On one face of the drone's stem there is a line of light that tells the crew which way it is heading. You design the piece that fills the slot and spreads the light.

Datum: the inner face of the stem's wall at the middle of the slot. The wall is 1.3 mm thick. The slot is 132 mm long and 2.2 wide with round ends, and runs up the stem. The source is an LED filament, 110 mm long and 1.5 across, that shines all round. Its middle is 12 mm above the slot's middle, and it lies behind the wall. Keep the room behind the lowest 20 mm of the slot empty, as the leg's roller guide needs it. The piece goes in from inside and must not be pushed out through the slot. It carries no load, but sees shocks at every landing. 2,000 a year.

A diffusing polycarbonate moulding spreads the filament's light and stands the landings. The lit bar is 131.4 x 1.9 mm, which leaves 0.15 mm a side in the slot, and it is as deep as the wall, so it ends about flush outside.

Behind the wall a flange 4.2 mm wide and 1.6 thick stops the piece from passing through and gives a face to bond. A half-round groove of 0.8 mm radius in its back locates the filament along its length.

The flange is 112.4 mm long and sits 12 mm high, like the filament. It therefore ends nearly 22 mm above the slot's lower end and leaves the roller guide its room. The price is that the lowest part of the line has no filament behind it and will look dimmer. The mould parts at the flange, where the gate's mark is hidden.

The model, in CadQuery:

```python
"""Stem light guide, drawn lying down: from the brief's datum, X runs up the stem and Z points out through the wall."""

import cadquery as cq

WALL = 1.3
LINE_L = 132
LINE_W = 2.2
FILAMENT_D = 1.5  # the lights' LED filaments shine all round, so the side that lies on a guide lights it
LINE_FLANGE, LINE_LIT = 1.6, (110, 12)  # the stem filament's length, and its middle above the line's: it ends short of the lower rollers

length, middle = LINE_LIT
flange = (
    cq.Workplane("XY", origin=(middle, 0, -LINE_FLANGE))
    .box(length + 2.4, 4.2, LINE_FLANGE, centered=(True, True, False))
    .edges("|Z")
    .fillet(1)
)
line = cq.Workplane("XY").slot2D(LINE_L - 0.6, LINE_W - 0.3).extrude(WALL)
groove = (  # the filament's groove
    cq.Workplane("YZ", origin=(middle, 0, -LINE_FLANGE))
    .circle(FILAMENT_D / 2 + 0.05)
    .extrude((length + 0.4) / 2, both=True)
)

result = flange.union(line).cut(groove)
```
